We need the outer of two toothed discs that drive a robot's link track. All the torque enters the sprocket here: 0.88 N m at peak, or 31 N at the track.

Centre on the hub's axis. The hub ends in a spigot 7.4 mm in diameter with two flats 6 mm apart, 1.7 mm high, and a washer clamps the disc against the hub's shoulder. The disc must be thicker than the spigot is high.

The inner disc stands 28 mm inboard on three M3 stand-offs, on a 24 mm circle. A 3 mm spring pin at 19 mm radius, in line with one stand-off, keeps both rows of teeth together.

The track has a pitch of 8.5 mm, with round knuckles of 3.4 mm diameter, and 21 of them go round the sprocket. Teeth pass through windows 3.4 mm wide. The track may run slightly slack. Keep it light. 2,000 a year, indoors.

Thickness is boxed in: more than the 1.7 mm spigot, and loose in a 3.4 mm window. A 2 mm sheet leaves 0.7 mm on each side of the tooth. I laser-cut it from 5052-H32, then tumble and anodise it.

Twenty-one knuckles at 8.5 mm pitch put their centres on a 28.5 mm radius. Each gap has a 1.9 mm radius, 0.2 mm more than the knuckle. The disc is 61 mm across, so the teeth reach 2 mm past the knuckles' centres and hold a slack track. Their tips are rounded to 0.6 mm. If one tooth takes all 31 N, it bends to only about 8 MPa.

The centre hole has flats 6.2 mm apart. At peak torque they bear about 83 MPa on average, and more at the corners, where friction under the washer helps.

Three windows lighten the disc. They lie between the screws, which leaves solid spokes for the screws and the pin.

The model, in FreeCAD:

```python
"""Outer sprocket disc."""

import math
import FreeCAD as App
import Part
from FreeCAD import Vector

CLEAR_M3 = 3.4
PITCH = 8.5
TEETH = 21
KNUCKLE_R = 1.7
TOOTH_ANGLE = 360 / TEETH
PITCH_R = PITCH / 2 / math.sin(math.radians(TOOTH_ANGLE / 2))
DISC_T = 2
SPROCKET_D = 61
SPROCKET_BOLT_R = 12
SPROCKET_WINDOW = (12.5, 21.5, 64, 1.5)
ROOT_PLAY, FLANK_ANGLE, TIP_R = 0.2, 28, 0.6
INDEX_D, INDEX_R = 3, 19
HUB_D = 12
SPIGOT_D = 7.4
SPIGOT_AF = 6
SPIGOT_PLAY = 0.2

ORIGIN = Vector(0, 0, 0)
UP = Vector(0, 0, 1)


def polar(r, angle):
    return r * math.cos(math.radians(angle)), r * math.sin(math.radians(angle))


def upright_edges(shape):
    return [e for e in shape.Edges if abs(e.CenterOfMass.z - DISC_T / 2) < 0.01]


def curved_windows(inner, outer, angle, corner):
    """Three windows, midway between the three screws."""
    inner_start, inner_end = Vector(*polar(inner, -angle / 2)), Vector(*polar(inner, angle / 2))
    outer_start, outer_end = Vector(*polar(outer, -angle / 2)), Vector(*polar(outer, angle / 2))
    outline = Part.Wire([
        Part.LineSegment(inner_start, outer_start).toShape(),
        Part.Arc(outer_start, Vector(outer, 0, 0), outer_end).toShape(),
        Part.LineSegment(outer_end, inner_end).toShape(),
        Part.Arc(inner_end, Vector(inner, 0, 0), inner_start).toShape(),
    ])
    window = Part.Face(outline).extrude(UP * DISC_T)
    window = window.makeFillet(corner, upright_edges(window))
    return [window.rotated(ORIGIN, UP, turn) for turn in (60, 180, 300)]


def sprocket_plate():
    """Teeth, windows and screw holes, which both sprocket discs share. A tooth, a screw and the index hole lie on +x."""
    windows = curved_windows(*SPROCKET_WINDOW)
    root_r = KNUCKLE_R + ROOT_PLAY
    back, side = polar(root_r, 90 + FLANK_ANGLE)
    out, spread = polar(PITCH / 2, FLANK_ANGLE)
    flanks = Part.makePolygon([
        Vector(back, -side, 0),
        Vector(back + out, -side - spread, 0),
        Vector(back + out, side + spread, 0),
        Vector(back, side, 0),
    ])
    root = Part.Arc(Vector(back, side, 0), Vector(-root_r, 0, 0), Vector(back, -side, 0)).toShape()
    gap = Part.Face(Part.Wire(flanks.Edges + [root])).extrude(UP * DISC_T)
    gap.translate(Vector(PITCH_R, 0, 0))

    # the cylinder's seam falls in a gap, not on a tooth
    plate = Part.makeCylinder(SPROCKET_D / 2, DISC_T).rotated(ORIGIN, UP, TOOTH_ANGLE / 2)
    plate = plate.cut([gap.rotated(ORIGIN, UP, (i + 0.5) * TOOTH_ANGLE) for i in range(TEETH)])
    tips = [e for e in upright_edges(plate)
            if abs(math.hypot(e.CenterOfMass.x, e.CenterOfMass.y) - SPROCKET_D / 2) < 0.01]
    plate = plate.makeFillet(TIP_R, tips)

    holes = [Part.makeCylinder(CLEAR_M3 / 2, DISC_T, Vector(*polar(SPROCKET_BOLT_R, turn))) for turn in (0, 120, 240)]
    holes.append(Part.makeCylinder(INDEX_D / 2, DISC_T, Vector(INDEX_R, 0, 0)))
    return plate.cut(windows + holes)


plate = sprocket_plate()

# two flats take the hub's torque
across_flats = SPIGOT_AF + SPIGOT_PLAY
spigot = Part.makeCylinder((SPIGOT_D + SPIGOT_PLAY) / 2, DISC_T).common(
    Part.makeBox(across_flats, HUB_D, DISC_T, Vector(-across_flats / 2, -HUB_D / 2, 0)))

result = plate.cut(spigot)
Part.show(result)
```
